An air cylinder needs a front end that guides and seals its rod and carries the two plates of a gripper head. Heights are from the body's front face, on the rod axis.

- Body: 17 mm seat, 38 x 23 mm face. The cover's inner end, at -16 mm, stops an 11 mm rubber bumper.
- Two M3 x 12 cap screws into the body, 29 mm apart, entering it 6 mm.
- Rod: 5.96 mm, in a bought bush 6 x 10 x 16 mm, with a rod seal 6 x 9 x 4 mm including its wiper. The seal must be replaceable with the bush in place.
- O-ring 14.5 x 1.5 mm.
- Plates: inner faces 18 mm apart, each held by two M5 x 10 countersunk screws at ±8 mm, height 6.5 mm.
- A moving block comes down to 11.6 mm, and the links pinned to its sides to 10.9 mm.
- Load: 121 N pulling the plates off the body; 6 bar inside.
- Damp surroundings; 3,000 a year.

One piece of 6061 does both jobs: a 38 x 18 x 10 mm block for the plates and a 16.92 mm spigot for the bore. The block and screw holes are milled. Spigot, groove and rod bores are then turned in one chucking, which keeps the bush in line with the body's seat. Anodising protects it from damp.

The 10 mm height leaves 1.6 mm under the moving block and 0.9 mm under its links. The 16 mm spigot holds the full bush. Its O-ring groove has a 14.6 mm root, which squeezes the 1.5 mm cord by 20% in the 17 mm seat.

The rod seal sits in a 9 x 3.4 mm gland behind a 1 mm rim. It folds in from outside, so the bush stays put. The 7.5 mm hole between the two holds grease.

The M5 threads go right through the 18 mm. They pass 1 mm from the gland, the screw counterbores and the top face.

CAD program (CadQuery, mm):

```python
"""Front cover."""

import cadquery as cq

MOUTH = 0.3  # chamfer at tapped and reamed mouths
LEAD_IN = 0.5  # chamfer on spigots and seats
SLIP = 0.08  # play of spigots, off the shaft; anodising takes 0.03 of it
BODY_W = 38
SEAT_D = 17  # the body's seat for the spigot
END_SPAN = 29  # between the two cap screws
COVER_T, COVER_H = 18, 10
SPIGOT_L = 16
TIE_HOLE, TIE_SEAT_D, TIE_SEAT_DEPTH = 3.4, 6, 4
BUSH_D, BUSH_L = 10, 16  # sintered bush, s7 in an H7 seat
GLAND_D, GLAND_L, GLAND_RIM = 9, 3.4, 1  # the rod seal is folded in from the outer face
ROD_HOLE = 7.5  # holds grease between bush and seal
RING_ROOT = 14.6
RING_GROOVE = 2
RING_BACK = 3.5  # from the spigot's inner end to the middle of its O-ring groove
SCREW_M = 5
SCREW_MOUTH = 0.5  # clears the foot of the screw's head, 0.3 through the plate, so that it clamps the plate
SCREW_SPAN, SCREW_AT = 16, 6.5
SINK_SPOTS = [(-SCREW_SPAN / 2, SCREW_AT), (SCREW_SPAN / 2, SCREW_AT)]
END_SPOTS = [(-END_SPAN / 2, 0), (END_SPAN / 2, 0)]


# Spigot with its O-ring groove
ring_groove = (
    cq.Workplane("XY", origin=(0, 0, RING_BACK - SPIGOT_L - RING_GROOVE / 2))
    .circle(SEAT_D / 2)
    .circle(RING_ROOT / 2)
    .extrude(RING_GROOVE)
)
cover = (
    cq.Workplane("XY")
    .box(BODY_W, COVER_T, COVER_H, centered=(True, True, False))
    .faces("<Z").workplane()
    .circle((SEAT_D - SLIP) / 2).extrude(SPIGOT_L)
    .faces("<Z").edges().chamfer(LEAD_IN)
    .cut(ring_groove)
)

# Bush seat, rod hole and seal gland
gland = (
    cq.Workplane("XY", origin=(0, 0, COVER_H - GLAND_RIM))
    .circle(GLAND_D / 2)
    .extrude(-GLAND_L)
)
cover = (
    cover
    .faces("<Z").workplane().hole(BUSH_D, BUSH_L)
    .faces("<Z").edges(cq.selectors.RadiusNthSelector(0)).chamfer(MOUTH)
    .faces(">Z").workplane().hole(ROD_HOLE)
    .faces(">Z").edges("%CIRCLE").chamfer(MOUTH)
    .cut(gland)
)

cover = (
    cover
    .copyWorkplane(cq.Workplane("XY", origin=(0, 0, COVER_H)))
    .pushPoints(END_SPOTS)
    .cboreHole(TIE_HOLE, TIE_SEAT_D, TIE_SEAT_DEPTH)
    .copyWorkplane(cq.Workplane("XZ", origin=(0, -COVER_T / 2, 0)))
    .pushPoints(SINK_SPOTS)
    .hole(SCREW_M, COVER_T)
    .faces("<Y or >Y").edges("%CIRCLE").chamfer(SCREW_MOUTH)
)

result = cover
```
